An M12 × 1 cordset screws onto this shell, which surrounds a four-pin contact insert and can be turned by hand between two positions on a sensor. From the shell's mouth, the insert is 8.7 mm across and 10.5 mm deep, with a 10.5 mm flange over the mouth and a 1.9 mm wide key on one side; at 11.5 mm a plastic cup with an 8.7 mm bore begins, into which the inner end is potted. The shell swings between two cheeks 10.8 mm apart, which must take the torque of tightening the cordset. The cup pivots in the cheeks on two 4 mm trunnions, 14.8 mm over their ends, in 4.1 mm bearings. It lives among weld spatter and is handled at each cable change; 2,000 a year.

A fine thread that is tightened often belongs in metal. Free-cutting brass C360 turns quickly, and nickel plating protects it.

The shell is 15 mm long. Its mouth is reduced to 10.5 mm for the first 1.4 mm, which leads the cordset's nut onto the thread. The bore is 8.8 mm to a depth of 10.5 mm, then narrows to 7 mm, so the insert lands on a shoulder. A half-round notch at the mouth takes its key and sets the pins' rotation.

Two flats 10.6 mm apart are milled along the shell. They leave 0.1 mm on each side between the cheeks, and their edges are 2.8 mm off the middle, so the shell must turn about 2° before they bear. The cup's trunnions, with 0.05 mm of play 7.4 mm out, bear after about 0.4°, so cordset torque first reaches the cheeks through the potted joint. At 0.6 N m, usual for an M12 cordset, the bond round the stub carries about 1.5 MPa, which is modest for epoxy. If it lets go, the flats still stop the shell. The thread is interrupted there, but it still runs on both remaining sides. About 0.9 mm of wall remains under the flats.

The last 3.5 mm is an 8.6 mm stub for the cup.

The model, in build123d:

```python
"""Plug shell. The M12 x 1 shell; z runs from its mouth to its stub. Its flats lie between the cheeks, which take the cordset's torque."""

from build123d import *

M12 = (12, 1)  # M12 x 1 plug to IEC 61076-2-101
SHELL_THREAD_L, SHELL_NOSE_D, SHELL_NOSE_L, SHELL_NECK_L, SHELL_FLATS = 6.8, 10.5, 1.4, 3.3, 10.6
SHELL_BORE = 8.8
SHELL_STUB_D = 8.6
SHELL_STUB_BORE = 7
SHELL_STUB_L = 3.5
SHELL_NOTCH_D = 2
SHELL_SHOULDER = SHELL_NOSE_L + SHELL_THREAD_L + SHELL_NECK_L
SHELL_L = SHELL_SHOULDER + SHELL_STUB_L
INSERT_L = 10.5
ON_FLOOR = (Align.CENTER, Align.CENTER, Align.MIN)

thread, nose, stub, bore = M12[0] / 2, SHELL_NOSE_D / 2, SHELL_STUB_D / 2, SHELL_BORE / 2
with BuildPart() as shell:
    with BuildSketch(Plane.XZ):
        with BuildLine():
            Polyline((bore, 0), (nose, 0), (nose, SHELL_NOSE_L), (thread, SHELL_NOSE_L + thread - nose), (thread, SHELL_SHOULDER), (stub, SHELL_SHOULDER),
                     (stub, SHELL_L), (SHELL_STUB_BORE / 2, SHELL_L), (SHELL_STUB_BORE / 2, INSERT_L), (bore, INSERT_L), close=True)
        make_face()
    revolve(axis=Axis.Z)
    Box(SHELL_FLATS, 2 * M12[0], SHELL_L, align=ON_FLOOR, mode=Mode.INTERSECT)
    Cylinder(SHELL_NOTCH_D / 2, thread, rotation=(0, 90, 0), align=ON_FLOOR, mode=Mode.SUBTRACT)  # clocks the insert

result = shell.part
```
